On a pool cleaner, a float's right arm is hinged to an ear of a rolling sleeve by this part, which must also push the sleeve back to centre when the float dives. Measured from the cleaner's mid-plane along the pivot line, the ear lies at 49 to 51.8 mm with a 14.4 mm hole, and the arm's eye at 52.2 to 59.8 mm, with a cross-shaped hole (one bar 13 x 4.2 mm, turned 37° ahead of the arm in its swing toward the dive, with one corner 0.8 mm deeper, the other 7.9 x 11.8 mm) and a 17 mm recess from 57.2 mm. A 42 mm tube on the mid-plane runs 27 mm below the pivot line, and the sleeve rolls 30° each way about an axis 31 mm above that line; the part must be clear of the tube with the arm up to 60° from the tube's direction, close on its side at 140°, stay within 22 mm of the pivot line, carry 0.6 N m and go in by hand, 40,000 times a year, for use in chlorinated water.

Three jobs share one PP moulding: hinge, key and cam. A 14 mm journal runs in the ear, and a 17 mm collar stops it from inside.

Holding and turning are kept apart. Two prongs, 1.7 mm thick and about 8.4 mm long, bend in 0.6 mm each to pass the eye, a strain of about 2%, and their barbs spring out in the recess. A 12.8 by 4 mm blade between them takes the torque. The prongs' bar cuts away the middle of its slot, so each half bears only on its outer 2.5 mm, about 4.5 mm deep: 0.6 N m puts about 58 N there, or 5 MPa on average, well below the 30 MPa or so at which PP yields. Its thick corner lets it in one way round only.

A cored stem reaches in to a curved lobe whose face is 19.9 mm from the mid-plane. With the arm at 140° the lobe reaches about 18 mm below the pivot, where the tube's side is at 19 mm, so about 1 mm of play is left. A straight nose, out to 29 mm, meets the tube first when the sleeve is rolled, and leads the lobe in: it presses on the tube's top, well to one side of the roll axis, and so rolls the sleeve back. It must not do so too soon. With the sleeve rolled 30° the tube's top stands 1.8 mm above the pivot line, and a nose set 0.8 mm nearer, with its tip sloping 3 mm toward the tube, would touch it with the arm at about 47° and overlap it by 3 mm at 60°. The straight nose clears it by about 0.5 mm at 60°. Nothing reaches past about 19.5 mm from the pivot line.

The part in CadQuery (millimetres):

```python
"""Right cam."""

import cadquery as cq

DRAFT = 1
FIN_DRAFT = 0.6
EAR_Y = (49, 51.8)
EYE_Y = (52.2, 59.8)
EYE_RECESS = (17, 2.6)
CAM_JOURNAL_D = 14
PRONG_W, PRONG_T, PRONG_OUT, PRONG_BARB = 7.5, 1.7, 5.8, 0.7  # thin enough for a finger and thumb
KEY_HALF = 6.4
KEY_T = 4
KEY_STEP = 0.8
CAM_COLLAR_D, CAM_COLLAR_T = 17, 1.5
CAM_FACE, CAM_REACH, CAM_W = 19.9, 19, 8
LOBE_W, LOBE_T = 8, 3
NOSE_X, NOSE_Y, NOSE_TOP = (4.4, 7.6), 9, 29  # with the sleeve rolled 30 degrees, it meets the tube only once the arm is past 60 degrees


def outline(points, plane="XY", origin=(0, 0, 0)):
    """A polygon; a third number rounds that corner."""
    shape = cq.Sketch().polygon([p[:2] for p in [*points, points[0]]])
    for x, y, radius in [p for p in points if len(p) > 2]:
        shape = shape.reset().vertices(cq.selectors.NearestToPointSelector((x, y, 0))).fillet(radius)
    return cq.Workplane(plane, origin=origin).placeSketch(shape.reset())


def turned(points):
    """A solid of revolution from its half section."""
    return outline(points, "XZ").revolve(360, (0, 0, 0), (0, 1, 0))


def key_plan(way, grow=0):
    """The blade by which the arm turns the cam. One corner is thicker, so that a cam goes in only its own eye, and one way round."""
    end, half = KEY_HALF + grow, KEY_T / 2 + grow
    corners = [(-end, -half), (end, -half), (end, half + KEY_STEP), (3, half + KEY_STEP), (2, half), (-end, half)]
    return [(x, way * y) for x, y in corners][::way]


def cam_key(way):
    collar, catch = EAR_Y[0] - 0.1, EYE_Y[1] - EYE_RECESS[1]
    return (
        outline(key_plan(way, 0.06), origin=(0, 0, collar - 0.5))
        .extrude(catch - collar + 0.5, taper=FIN_DRAFT)
        .faces(">Z")
        .edges()
        .chamfer(0.5)
    )


def cam_slot(way):
    """Frees a prong on each side of the key."""
    root, half = EAR_Y[0] - 0.1, PRONG_OUT - PRONG_T
    return (
        outline([(0.06 - half, root, 0.5), (half - 0.06, root, 0.5), (half + 0.08, EYE_Y[1] + 2), (-half - 0.08, EYE_Y[1] + 2)], "YZ")
        .extrude(PRONG_W / 2 + 0.2, both=True)
        .cut(cam_key(way))
    )


def cam_skin(way):
    """A snap shaft, a collar and a rimmed stem with a curved lobe; z runs outward from the mid-plane on the pivot line, and x along the key, 37 degrees ahead of the arm."""
    collar, shoulder = EAR_Y[0] - 0.1, EYE_Y[0] - 0.1
    root, catch = collar - CAM_COLLAR_T, EYE_Y[1] - EYE_RECESS[1] + 0.1
    barb = PRONG_OUT + PRONG_BARB
    prong = [(PRONG_OUT, collar), (PRONG_OUT, catch), (barb, catch), (barb, catch + 0.8), (PRONG_OUT - 0.5, catch + 3.1)]
    prongs = (
        outline([*prong, *[(-y, z) for y, z in reversed(prong)]], "YZ")
        .extrude(PRONG_W / 2, both=True)
        .intersect(turned([(0, collar), (CAM_JOURNAL_D / 2, collar), (CAM_JOURNAL_D / 2, catch + 0.8),
                           (PRONG_OUT - 0.2, catch + 3.2), (0, catch + 3.2)]))
    )

    # the journal runs in the sleeve's ear on two arcs, and leaves the prongs free between them
    cam = (
        cq.Workplane("XY", origin=(0, 0, collar))
        .circle(CAM_JOURNAL_D / 2)
        .extrude(shoulder - collar)
        .cut(cq.Workplane("XY").box(PRONG_W + 2, CAM_COLLAR_D, 2 * EYE_Y[1]))
        .union(turned([(0, root - 0.2), (CAM_COLLAR_D / 2, root), (CAM_COLLAR_D / 2, collar - 0.05),
                       (CAM_JOURNAL_D / 2 + 0.1, collar), (0, collar)]))
        .union(cam_key(way))
        .union(prongs)
    )

    # the stem
    stem = [(-3, root + 0.5), (7, root + 0.5), (CAM_REACH, 37, 12), (CAM_REACH, CAM_FACE + 0.2, 2.5),
            (CAM_REACH - LOBE_W, CAM_FACE + 0.2, 2.5), (6.5, 37.5, 20)]
    cam = cam.union(outline(stem, "XZ").extrude(CAM_W / 2, both=True, taper=DRAFT))
    hollow = [(0.2, root - 1, 0.4), (6.3, root - 1, 1), (CAM_REACH - 1.8, 36.2, 10), (CAM_REACH - 1.8, CAM_FACE + 3.2, 1),
              (CAM_REACH - 7.2, CAM_FACE + 3.2, 1), (8.1, 38.4, 20)]
    for side in (1, -1):
        cam = cam.cut(outline(hollow, "XZ", (0, -side * 1.1, 0)).extrude(side * CAM_W / 2, taper=-DRAFT))

    # In a dive the nose pushes a rolled sleeve back, and the lobe then holds it on the tube's side
    band = [(sum(NOSE_X) / 2, CAM_FACE), (2 * CAM_REACH, CAM_FACE), (2 * CAM_REACH, CAM_FACE + LOBE_T), (sum(NOSE_X) / 2, CAM_FACE + LOBE_T)]
    nose = [(NOSE_X[0], CAM_FACE, 0.8), (NOSE_X[1], CAM_FACE), (NOSE_X[1], NOSE_TOP, 0.8), (NOSE_X[0], NOSE_TOP, 0.8)]
    lobe = (
        outline(band, "XZ")
        .extrude(-way * (CAM_REACH + 1), taper=FIN_DRAFT)
        .cut(cq.Workplane("XY").cylinder(2 * EAR_Y[0], CAM_REACH - LOBE_W))
        .union(outline(nose, "XZ", (0, way * NOSE_Y, 0)).extrude(-way * (CAM_REACH + 1 - NOSE_Y), taper=DRAFT))
        .intersect(cq.Workplane("XY").cylinder(2 * EAR_Y[0], CAM_REACH + 0.2))
    )
    return cam.union(lobe)


way = 1

result = cam_skin(way).cut(cam_slot(way))
```
